Please design the seal between the robot's base and the sheet-metal hood that carries its plugs. It keeps carton dust out, and closes the base's opening around the leads.

The base offers a flat pad, at least 400 wide. Datum is the middle of the opening's lower edge, x across and y up the pad, in mm. The pad runs from y = -8 to 183, and the opening is 240 wide and 62 high. The hood's rim is 340 wide, from y = -2 to 172, with side flanges out to x = ±196. Four M6 screws sit at x = ±186, y = 35.3 and 134.6. Tightened, the hood stands 4 mm off the pad.

Ten leads cross at y = 39.7, every 20 mm from x = 100 to -80: three of 14 mm, one of 10, four of 7, one of 6, one of 4. They are threaded before their ends are fitted. 300 a year.

One sheet can do both jobs if it covers the opening as well as following the rim. I make it a full rectangle, 392 x 182 mm, which reaches the outer edges of the hood's flanges and stays on the pad.

The material is closed-cell foam, 6 mm thick. The 4 mm gap squeezes it by a third, enough to take up an uneven painted casting and the hood's welded corners.

Each lead has a hole 1 to 2 mm smaller than itself: 12 mm for the 14 mm leads, 8.5 for the 10, 6 for the 7, 5 for the 6 and 3 for the 4. Holes of the leads' own diameters would not close the opening: the foam is not squeezed there, so it would have no grip on the lead, and any play would let dust through. In the smaller holes the foam grips each lead, and no separate grommets are needed. At the 20 mm pitch, 8 mm of foam remains between the largest holes. The four screw holes are 6.6 mm.

A steel-rule die cuts outline and all fourteen holes in one stroke. Such a die is cheap enough for 300 pieces a year, and the corners are rounded 4 mm.

The part in CadQuery (millimetres):

```python
"""Hood gasket. y = 0 is the gasket's own lower edge, 6.6 mm below the lower edge of the base's opening; z = 0 lies on the pad."""

import math
import cadquery as cq

SHEET_T = 2
CLEAR = {3: 3.4, 4: 4.5, 5: 5.5, 6: 6.6, 8: 9, 10: 11, 12: 13.5, 16: 17.5, 20: 22}

BASE_FOOT_T = 40
CONE_TOP = 220
FLAT_AT = (368, 284)  # from the base's axis to its four flats, at the heights BASE_FOOT_T and CONE_TOP
FLAT_LEAN = math.degrees(math.atan2(FLAT_AT[0] - FLAT_AT[1], CONE_TOP - BASE_FOOT_T))
HOOD_W = 340
HOOD_FLANGE = 24
HOOD_SCREW_Z = (80, 170)
HOOD_GASKET_T = 6
HOOD_GASKET_Z = (42, 207)
LEAD_WAYS, LEAD_WAY_Z = [(20 * k - 100, d) for k, d in enumerate((12, 12, 12, 8.5, 6, 6, 6, 6, 5, 3))], 84  # holes 1 to 2 mm smaller than their leads, so that the foam grips them

HOOD_SCREWS = [(side * (HOOD_W / 2 + 16), z) for z in HOOD_SCREW_Z for side in (1, -1)]


def up_the_pad(z):
    """The hood's gasket is drawn on the base's pad, from its lower edge."""
    return (z - HOOD_GASKET_Z[0]) / math.cos(math.radians(FLAT_LEAN))


sheet = (
    cq.Workplane("XY")
    .box(HOOD_W + 2 * (SHEET_T + HOOD_FLANGE), up_the_pad(HOOD_GASKET_Z[1]), HOOD_GASKET_T, centered=(True, False, False))
    .edges("|Z")
    .fillet(4)
)

holes = (
    cq.Workplane("XY")
    .pushPoints([(y, up_the_pad(z)) for y, z in HOOD_SCREWS])
    .circle(CLEAR[6] / 2)
)
for y, d in LEAD_WAYS:
    holes = holes.moveTo(-y, up_the_pad(LEAD_WAY_Z)).circle(d / 2)

result = sheet.cut(holes.extrude(HOOD_GASKET_T))
```
